- Bottom of the wide centre drawer in a 1:12 desk; it slides directly on the case's floor.
- The drawer runs between walls 36 apart and needs to stay free in dry and damp rooms. Its play is 0.5 in total.
- Datum: rear face of the drawer front (y = 0) and the running surface (z = 0).
- Two drawer sides, 1.5 thick and 40.5 long, are glued to its long edges. Their outer faces are 35.5 apart.
- The front's spigot, 1.5 deep, and the drawer's back, 3 thick, both stand on it with their lower edges at z = 1.5.
- The case's back panel is at y = 41 when the drawer is shut.
- The handle may be tugged with 5 N.
- One per desk, 5,000 a year.

Width is the problem here. Between the sides this piece is 32.5 wide, and solid spruce moves about 1.5% across its grain between a dry and a damp room: 0.49 mm, practically all of the drawer's 0.5 play. Turning the grain would only move the trouble to the length, where 0.6 mm of swelling exceeds the 0.5 left behind the drawer. Plywood stays put both ways.

It is a plain sawn rectangle, 32.5 x 40.5 x 1.5. The thickness brings its upper face level with the spigot and the back, so both are glued down on a flat surface. Its front edge butts against the drawer front, and the spigot's 32.5 x 1.5 footprint gives 49 mm² of glue towards the 5 N tug.

The part in FreeCAD (millimetres):

```python
"""Centre drawer bottom. The origin is at the middle of its underside: the drawer front's rear face is at y = -20.25 here."""

import FreeCAD as App
import Part
from FreeCAD import Vector

CASE_D = 44
PANEL_T, THIN = 3, 1.5  # front and back; floors and drawer boxes
WIDE_W = 36
PLAY = 0.5
BOX_L = CASE_D - PANEL_T - PLAY  # longer than the centre drawer is wide, so that it doesn't cock
width = WIDE_W - PLAY - 2 * THIN
length = BOX_L
height = THIN

result = Part.makeBox(width, length, height, Vector(-width / 2, -length / 2, 0))
Part.show(result)
```
